- Bearing on which a forearm cuff turns, from -60° to +45°, as the user reaches. It must turn lightly and run without grease next to clothing.
- Datum: upper face of the painted steel plate that carries the cuff.
- Aluminium saddle above it, bored 10.00 mm, from 1 to 9 mm up; its disc is 29 mm across. It must not touch the plate.
- Fixed steel pin through the middle, 7.88 mm in diameter, with a 22 mm head whose underside is 9.2 mm up.
- Arm load 59 N at most, straight down on the axis.
- Wiped with damp cloths; 800 a year.

Acetal runs dry on steel and does not mind damp cloths. At 800 a year the bush is turned and reamed from rod, with no mould to pay back.

A 1 mm flange fills the gap under the saddle and carries the arm. At 20 mm across it has 236 mm² under the saddle, so 59 N is only 0.25 MPa. It stays well inside the saddle's 29 mm disc.

The body is 10.04 mm, a light press in the 10.00 mm bore, so the bush turns with the saddle and wears on the pin and, under the flange, on the plate's paint. Whether that paint lasts is still to be tried: once it is worn through, damp cloths can rust the steel. The 8 mm bore starts with 0.12 mm of play, and some remains after the press closes it slightly. The body ends at 9.1 mm: 0.1 mm above the saddle, so the pin's head can only rub on plastic, and 0.1 mm below the head, so nothing binds.

CAD program (CadQuery, mm):

```python
"""Cuff bush."""

import cadquery as cq

PRESS = 0.04
CHAMFER = 0.4
CUFF_PIN_D = 8
CUFF_BUSH_D = 10
CUFF_FLANGE = (20, 1)
SADDLE_TOP = 9

bush = (
    cq.Workplane("XY")
    .circle(CUFF_FLANGE[0] / 2)
    .extrude(CUFF_FLANGE[1])
    .faces("<Z")
    .edges()
    .chamfer(0.2)
    .faces(">Z")
    .workplane()
    .circle((CUFF_BUSH_D + PRESS) / 2)
    .extrude(SADDLE_TOP + 0.1 - CUFF_FLANGE[1])
    .faces(">Z")
    .edges()
    .chamfer(CHAMFER)
    .faces(">Z")
    .workplane()
    .hole(CUFF_PIN_D)
)

result = bush
```
